A block rises 40 mm between conveyor rollers to hold back totes. It stands on two 12 mm rods, and this part guides one of them. Measure from the underside of an aluminium bracket 20 mm thick, which has a 20 mm hole for it.

The rod runs in bought plain bushes, 12 by 14 by 10 mm. Totes running up against the block push with 0.6 kN, shared by both rods, about 104 mm above the datum. The rod must not jam. Its lower end carries a head 18 mm across, which strikes this part from below each time the block comes up.

An electric cylinder hangs between the two rods; its side is 12 mm from this rod's axis. Downward there is 60 mm of room. Light dust, no lubrication. 160 a year.

A push high above the guide tilts the rod, so the bushes should stand far apart. The bracket alone is too thin for that. I let a sleeve hang 50 mm below it and put a bush at each end, with centres 59 mm apart. The upper bush then takes 0.3 × (90 + 59) / 59 = 0.76 kN, or about 6 MPa on its 12 by 10 mm.

The sleeve is turned from S235 bar. The upper 19 mm is 20.03 mm across and is pressed into the bracket. The 22 mm body below forms a shoulder that sets the depth, and stays 1 mm clear of the cylinder. Seat and 14 mm bore are cut in one chucking, so the rods stand square to the bracket.

The lower bush bends the sleeve with 0.46 kN × 45 mm = 21 Nm, about 35 MPa at the shoulder. Steel also bears the repeated blows of the rod's head on its end.

The part in CadQuery (millimetres):

```python
"""Stop sleeve."""

import cadquery as cq

STOP_BUSH = (14, 10)
STOP_SLEEVE_OUT = [(10.5, -50), (11, -49.5), (11, 0), (10.015, 0), (10.015, 18), (9.5, 19)]
STOP_SLEEVE_IN = [(7.5, -50), (STOP_BUSH[0] / 2, -49.5), (STOP_BUSH[0] / 2, 18.5), (7.5, 19)]


def turned(outside, inside):
    return cq.Workplane("XZ").polyline(outside + inside[::-1]).close().revolve(360, (0, 0), (0, 1))


def make_stop_sleeve():
    """Holds a bush at each end."""
    return turned(STOP_SLEEVE_OUT, STOP_SLEEVE_IN)


result = make_stop_sleeve()
```
